This housing is the turning shoulder of a 10 kg robot arm. It holds two equal joint units whose axes cross at 90°. Datum: the crossing. 100 a year, in coolant mist.

- Output faces lie 245 mm along the leg and 110 mm along the barrel.
- Each unit goes in from its output face: 170 mm across down to 66 mm, where twelve M6 on a 158 mm circle and a 6 mm dowel hold it; 132 mm across behind that, and 158 mm long in all. A lip seal for a 175 mm bore, 7 mm wide, closes it.
- A round cap, 204 mm across, with six M3 on a 193 mm circle, gives access to both units. Its seat is centred 8 mm along the leg and 60 mm behind the crossing, facing 24° off the barrel's axis, away from the leg.
- A cable guide needs two M5, 32 mm apart on a line 25° off the leg's axis, centred 36 mm along the barrel and 102 mm off the plane of the axes.
- The leg turns inside a 192 mm ring.
- Bending: 600 N m at peak.

Two crossing hollows with one access opening make a shape that is wasteful to mill from solid, and 100 a year does not pay for a die. I sand-cast it in A356 round a single core, which is held at three mouths: barrel, leg and cap.

Walls are 5 mm. In the leg, 600 N m gives only about 5 MPa, so casting sets the wall, not strength. The leg is 188 mm across at its mouth and clears the ring by at least 2 mm all round.

Each unit bolts against an inner ring 18 mm thick, 66 mm below its output face, which gives the M6 screws full threads. A 5 mm sleeve keeps the barrel's gear bore whole where the leg's hollow meets it. Bores, seal seats and the cap's face are milled.

The cap's opening is 180 mm wide and looks at the back of the barrel's unit, whose leads are plugged there. The leg's unit goes in first, its leads plugged on the bench and their free ends led out under the cap. The opening's rim is 9 mm thick for the M3 threads. Two raised pads carry the cable guide.

The model, in CadQuery:

```python
"""Shoulder housing."""

import math
import cadquery as cq

J1_FACE = 245
J2_FACE = 110
GAP = 2  # seam between a housing and the next link
CAST_WALL, CAST_RADIUS, RIM_T = 5, 3, 9
PITCH = {3: 0.5, 5: 0.8}
PILOT = 0.2

# strain wave gear size 40
GEAR, OUTER_PCD, BOLT, BOLTS = 170, 158, 6, 12
FLANGE_T, SPLINE_T, RACE_T, HAT_T, PLATE_T = 10, 17, 26, 5, 8
DOWEL, RING, RING_T = 6, 144, 18
SEAL = GEAR + 5
SEAT = FLANGE_T + SPLINE_T + RACE_T + HAT_T + PLATE_T

CAP_X, CAP_Y, CAP_HEADING, CAP_R, CAP_OPENING = 8, -60, -114, 102, 90
CAP_SCREWS = (30, 90, 150, 210, 270, 330)
CAP_SCREW_IN = 5.5
CAP_THREAD = 6.5
ROWS = ((0, J2_FACE - GAP, -90, 94), (0, 70, -90, 96), (3, 20, -98, 101), (7, -28, -110, 105),
        (CAP_X, CAP_Y, CAP_HEADING, CAP_R))
LEG = ((0, 88), (110, 91), (J1_FACE - GAP, 94))
BLEND = 7


def polar(r, angle):
    return r * math.cos(math.radians(angle)), r * math.sin(math.radians(angle))


def circle_of(pcd, count, start=0):
    return [polar(pcd / 2, start + 360 * k / count) for k in range(count)]


def offset(face, distance):
    return cq.Plane(face.origin + face.zDir * distance, face.xDir, face.zDir)


def drill(body, face, points, d, depth):
    return body.cut(cq.Workplane(face).pushPoints(points).circle(d / 2).extrude(-depth))


def tap(body, face, points, d, depth):
    """Blind threads; the tap drill goes three pitches deeper."""
    body = drill(body, face, points, d, depth)
    return drill(body, face, points, round(d - PITCH[d], 1), depth + 3 * PITCH[d])


def station(x, y, heading):
    """The plane at (x, y) that looks along a heading; its own x lies level."""
    return cq.Plane((x, y, 0), (*polar(1, heading - 90), 0), (*polar(1, heading), 0))


def make_barrel(wall=0):
    sections = [cq.Workplane(station(x, y, heading)).circle(r - wall).val() for x, y, heading, r in ROWS]
    return cq.Workplane(obj=cq.Solid.makeLoft(sections))


def make_leg(wall=0):
    """A barrel about X whose outline runs through (along, radius) points"""
    return (
        cq.Workplane("XY")
        .spline([(s, r - wall) for s, r in LEG])
        .lineTo(LEG[-1][0], 0)
        .lineTo(LEG[0][0], 0)
        .close()
        .revolve(360, (0, 0, 0), (1, 0, 0))
    )


def seams(solid, *bodies):
    """The edges along which two bodies of a casting meet."""
    def touches(edge, body):
        spot = cq.Vertex.makeVertex(*edge.positionAt(0.37).toTuple())
        return any(spot.distance(f) < 1e-3 for f in body.faces().vals())

    return solid.edges().filter(lambda e: all(touches(e, b) for b in bodies))


def trim(body, face):
    """Takes away all that lies in front of a face."""
    return body.cut(cq.Workplane(face).rect(800, 800).extrude(400))


def end_core(core, face):
    """Ends a core at a face, with the radius that the casting needs in that corner."""
    return (
        trim(core, face)
        .faces(cq.selectors.NearestToPointSelector(face.origin.toTuple()))
        .edges()
        .fillet(CAST_RADIUS)
    )


CAP_FACE = station(CAP_X, CAP_Y, CAP_HEADING)
BARREL_FACE = station(0, J2_FACE, 90)
LEG_FACE = station(J1_FACE, 0, 0)
GUIDE_SLANT, PAD_PAIR = 25, [(-16, 0), (16, 0)]
GUIDE_PAD = cq.Plane((0, 36, -102), (*polar(1, 180 - GUIDE_SLANT), 0), (0, 0, -1))


def housing_skin():
    barrel = make_barrel()
    leg = trim(make_leg(), offset(CAP_FACE, -3))
    skin = seams(barrel.union(leg), barrel, leg).fillet(BLEND)
    for spot in PAD_PAIR:
        pad = cq.Solid.makeCone(10, 12, 10, GUIDE_PAD.toWorldCoords(spot), GUIDE_PAD.zDir * -1)
        skin = skin.union(cq.Workplane(obj=pad))
    return skin


def housing_room():
    """What the sand core leaves, short of the bores for the two cartridges"""
    barrel = end_core(make_barrel(CAST_WALL), offset(BARREL_FACE, -SEAT - RING_T))
    barrel = end_core(barrel, offset(CAP_FACE, -RIM_T))
    room = end_core(make_leg(CAST_WALL), offset(LEG_FACE, -SEAT - RING_T))
    room = trim(room, offset(CAP_FACE, -RIM_T))
    room = drill(room, BARREL_FACE, [(0, 0)], GEAR + 2 * CAST_WALL, SEAT + RING_T)  # leaves a sleeve round the barrel's gear
    return room.union(barrel)


def cartridge_seat():
    """The bore for a cartridge, under an output face at z = 0"""
    seal, bore, ring, end = SEAL / 2, (GEAR + PILOT) / 2, RING / 2, SEAT + RING_T + 1
    return (
        cq.Workplane("XZ")
        .polyline([
            (0, 0), (seal + 1 + GAP, 0), (seal, -GAP - 1), (seal, -FLANGE_T),
            (bore + 0.4, -FLANGE_T), (bore, -FLANGE_T - 0.4),
            (bore, -SEAT), (ring, -SEAT), (ring, -end), (0, -end),
        ])
        .close()
        .revolve(360, (0, 0, 0), (0, 1, 0))
    )


housing = housing_skin().cut(housing_room())
housing = drill(housing, CAP_FACE, [(0, 0)], 2 * CAP_OPENING, RIM_T + 1)
for face in (BARREL_FACE, LEG_FACE):
    housing = housing.cut(cq.Workplane(obj=cartridge_seat().val().moved(cq.Location(face))))
    housing = drill(housing, offset(face, -SEAT), circle_of(OUTER_PCD, BOLTS, 180 / BOLTS), BOLT, RING_T + 0.5)
    # The dowel that turns a cartridge's sockets toward the cap.
    housing = drill(housing, offset(face, -SEAT), [(OUTER_PCD / 2, 0)], DOWEL + 0.1, RING_T + 0.5)
housing = tap(housing, CAP_FACE, [polar(CAP_R - CAP_SCREW_IN, a) for a in CAP_SCREWS], 3, CAP_THREAD)
housing = tap(housing, GUIDE_PAD, PAD_PAIR, 5, 9)

result = housing
```
